A low pallet-lifting robot has a 6 mm floor plate that must not sag under its two front lifting screws. Design the upright that stiffens it, 50 mm ahead of the screws' axes. The screws stand 130 mm either side of the centreline and press down with up to 4 kN each; their bearing housings reach to 11 mm from the upright's mid-plane. It stands between two steel side plates, whose inner faces lie 230 mm from the centreline, and is located by 30.2 mm long slots in the floor, centred 185 mm out. Two keels butt on its rear face 46 mm out. On each side a toothed belt crosses it about 132 mm from the centreline, between 38 and 58 mm above the floor plate. 1,500 are needed a year.

The belt decides the shape. I cut the rib from S355 plate by laser, 460 mm long and 56 mm high, with a notch on each side that drops to 32 mm and so passes 6 mm below the belt. The notch is the weakest section, and it lies right at the screw. Taken as a beam between the side plates, the rib sees 4,000 N × 100 mm there. At 12 mm thickness that gives 400,000/(12 × 32²/6) = 195 MPa, without counting the floor plate. A 6 mm rib would see 390 MPa and yield. The notch corners are rounded to R10. Two tabs, 30 mm long and 4 mm deep, locate the rib in the floor for welding.

CAD program (FreeCAD, mm):

```python
"""Floor rib. Carries the two front ball screws; the belt runs through its notches.

Drawn flat: x runs from the robot's centreline, y is the height above the ground, and the floor plate's top lies at y = 36.
"""

import FreeCAD as App
import Part
from FreeCAD import Vector

CLEARANCE = 30
FLOOR_T = 6
RIB_T = 6
FLOOR_RIB_T = 12
RIB_X = 233
FLOOR_Z = CLEARANCE + FLOOR_T
RIB_IN = RIB_X - RIB_T / 2
FLOOR_RIB_TOP = 92
UNDER_BELT = 68
TAB = (30, 4)
WALL_TABS = (-185, 185)


def symmetric(right):
    return right + [(-x, z) for x, z in right[::-1]]


outline = symmetric([(RIB_IN, FLOOR_Z), (RIB_IN, FLOOR_RIB_TOP), (166, FLOOR_RIB_TOP), (158, UNDER_BELT), (96, UNDER_BELT), (88, FLOOR_RIB_TOP)])
tabs = WALL_TABS
thick = FLOOR_RIB_T

blank = Part.makePolygon([Vector(x, y, -thick / 2) for x, y in outline + outline[:1]])
plate = Part.Face(blank).extrude(Vector(0, 0, thick))

inner = [
    e for e in plate.Edges
    if e.BoundBox.ZLength > thick / 2 and e.CenterOfMass.y > FLOOR_Z + 1 and abs(e.CenterOfMass.x) < RIB_IN - 1
]
plate = plate.makeFillet(10, inner)

plate = plate.multiFuse([
    Part.makeBox(TAB[0], 2 * TAB[1], thick, Vector(x - TAB[0] / 2, FLOOR_Z - TAB[1], -thick / 2))
    for x in tabs
]).removeSplitter()

result = plate
Part.show(result)
```
